A flux recovery unit of about 50 kg, with blower and full canister, stands on a sheet-metal tray above a boom. Four legs keep the tray at its height.

- The tray's underside is 70 mm above the boom. The tray is painted steel, 3 mm thick, with an 11 mm hole over each leg.
- The boom's top is aluminium. Each leg stands astride a slot 14 mm wide.
- An M10 screw, 90 mm long, runs down through tray and leg into a block in the slot, and is tightened to about 20 kN.
- The blower shakes the tray, so the joint must not settle.
- It stays in view and in flux dust.
- 40 legs a year.

The weight is only some 125 N a leg on average; the screw's 20 kN is what the leg must carry. A plain sleeve round the screw keeps that force straight and lets the joint stay tight under vibration.

I turn it from 6061-T6 bar, 34 mm across and 70 mm long, with an 11 mm bore. The sleeve itself sees 20 000 / 813, about 25 MPa.

The outside diameter comes from the slot. A 34 mm foot leaves 10 mm on each side of the 14 mm opening. Less the slot and the broken edge, about 410 mm² bears on the boom, which makes 49 MPa, and aluminium stands that without creeping.

Both faces are turned square, and their edges are broken by 0.5 mm so that no burr holds the tray up. Black anodising protects the surface without a paint film, which would settle under the screw. The tray's own paint would do the same, and the screw is stretched by only about 0.1 mm, so a few hundredths lost there cost much of its force. Before the tray is painted, each hole must be masked on both faces: 36 mm across underneath for the leg, and 18 mm on top for the screw's head.

The part in build123d (millimetres):

```python
"""Tray leg."""

from build123d import *

CLEAR = {3: 3.4, 4: 4.5, 5: 5.5, 6: 6.6, 8: 9, 10: 11, 12: 13.5, 16: 17.5, 20: 22}  # ISO 273, medium
LEAD_IN = 0.5
FLUX_UP = 70


def outline(points):
    """A sketch of the polygon, facing +z whichever way its corners are listed."""
    points = list(points)
    turn = sum(a[0] * b[1] - a[1] * b[0] for a, b in zip(points, points[1:] + points[:1]))
    with BuildSketch(mode=Mode.PRIVATE) as sketch:
        Polygon(*(points if turn > 0 else points[::-1]), align=None)
    return sketch.sketch


def turned(section, mode=Mode.ADD):
    revolve(Plane.XZ * outline(section), Axis.Z, mode=mode)


def shaft_section(d, z0, z1, edge=1):
    return [(0, z0), (d / 2 - edge, z0), (d / 2, z0 + edge), (d / 2, z1 - edge), (d / 2 - edge, z1), (0, z1)]


def sleeve_section(d, bore, length, edge=LEAD_IN):
    return [(bore / 2 + edge, 0), *shaft_section(d, 0, length, edge)[1:-1], (bore / 2 + edge, length), (bore / 2, length - edge), (bore / 2, edge)]


d = 34
bore = CLEAR[10]
length = FLUX_UP

with BuildPart() as part:
    turned(sleeve_section(d, bore, length))

result = part.part
```
